Our caster wheel needs its running surface. The axle is 32 mm above the floor. The hub is black glass-filled nylon, crowned: radius 26 mm in the middle, 24.1 mm at its edges, 10.8 mm either side.

It has four pockets, 16.6 mm along the axle and 11.6 mm across, with floors at radius 22.7 mm. In each lies a clear polycarbonate cover, 1.5 mm thick with a 1.4 mm high lens, and blue light must pass from there to the outside.

The wheel carries 250 N, at times 500 N and for a moment 1 kN, on wood and carpet, and must not mark the floor or creep round on the hub. A post, 27.5 mm across, stands 30 mm ahead of the axle, its middle 20 mm inboard of yours. It can be hollowed a little, so keep the shoulders low. 200,000 a year.

Clear thermoplastic polyurethane of 82 Shore A, tinted grey, lets the light out and is soft enough for wood; floor marks are still to be tested.

Moulding it straight over the dry, warm hub bonds it and saves an assembly step. It also flows into the four pockets above the covers, which keys it against creeping round. The hub's crown holds it sideways.

The outside is part of an ellipse, 32 mm in radius at the middle and falling to the hub's edge at 24.1 mm, so the shoulders stay low beside the post. It meets the hub there at about 47°, so the mould has no feather edge to fill.

The wall is 6 mm over the crown and at most 7.8 mm over the covers. That is thick for a moulding, so a wide gate on the parting line packs it, and is trimmed off with the flash. The cavity is polished for clarity.

The model, in OpenSCAD:

```openscad
// Tyre.

$fn = 96;

WHEEL_R = 32;
TREAD_HALF = 12;  // half axes of the tread's ellipse
TREAD_RISE = 14;
FACE_Z = 10.8;  // from the middle of the tread to the hub's edge, either side
TREAD_R = WHEEL_R - TREAD_RISE;
EDGE_ANGLE = asin(FACE_Z / TREAD_HALF);
RIM_R = TREAD_R + TREAD_RISE * cos(EDGE_ANGLE);  // where tyre and hub meet
LAMPS = 4;
CROWN_R = 26;  // the tyre bonds to the smooth crown, which holds it sideways; the lamps' pockets key it
POCKET_L = 16.6;
POCKET_W = 11.6;
POCKET_CORNER = 1.8;
POCKET_R = 22.7;
POCKET_DRAFT = 2;
COVER_H = 1.5;
LENS_D = 4.5;
LENS_H = 1.4;

TREAD_STEPS = 48;
CROWN_STEPS = 24;


// The wheel's outside, between the hub's two edges.
module tread() {
    crown_rise = CROWN_R - RIM_R;
    arc_r = (FACE_Z^2 + crown_rise^2) / (2 * crown_rise);
    arc_angle = asin(FACE_Z / arc_r);
    outside = [
        for (i = [0:TREAD_STEPS])
            let (a = EDGE_ANGLE * (2 * i / TREAD_STEPS - 1))
            [TREAD_R + TREAD_RISE * cos(a), TREAD_HALF * sin(a)]
    ];
    crown = [
        for (i = [1:CROWN_STEPS - 1])
            let (a = arc_angle * (1 - 2 * i / CROWN_STEPS))
            [CROWN_R - arc_r + arc_r * cos(a), arc_r * sin(a)]
    ];
    rotate_extrude($fn = 192)
        polygon(concat(outside, crown));
}


// The rubber that fills a lamp's pocket, over the cover and its lens.
module key() {
    floor_r = POCKET_R + COVER_H;
    grow = COVER_H * tan(POCKET_DRAFT);  // the pocket widens outward
    height = CROWN_R + 0.5 - floor_r;  // ends inside the tread
    corner_r = POCKET_CORNER + grow;
    lens_r = (LENS_D^2 / 4 + LENS_H^2) / (2 * LENS_H);
    translate([floor_r, 0, 0])
        rotate([90, 0, 90])
            difference() {
                hull()
                    for (x = [-1, 1], y = [-1, 1])
                        translate([
                            x * (POCKET_W / 2 - POCKET_CORNER),
                            y * (POCKET_L / 2 - POCKET_CORNER),
                            0
                        ])
                            cylinder(
                                h = height,
                                r1 = corner_r,
                                r2 = corner_r + height * tan(POCKET_DRAFT)
                            );
                translate([0, 0, LENS_H - lens_r])
                    sphere(r = lens_r);
            }
}


module tyre() {
    union() {
        tread();
        for (k = [0:LAMPS - 1])
            rotate([0, 0, k * 360 / LAMPS])
                key();
    }
}

tyre();
```
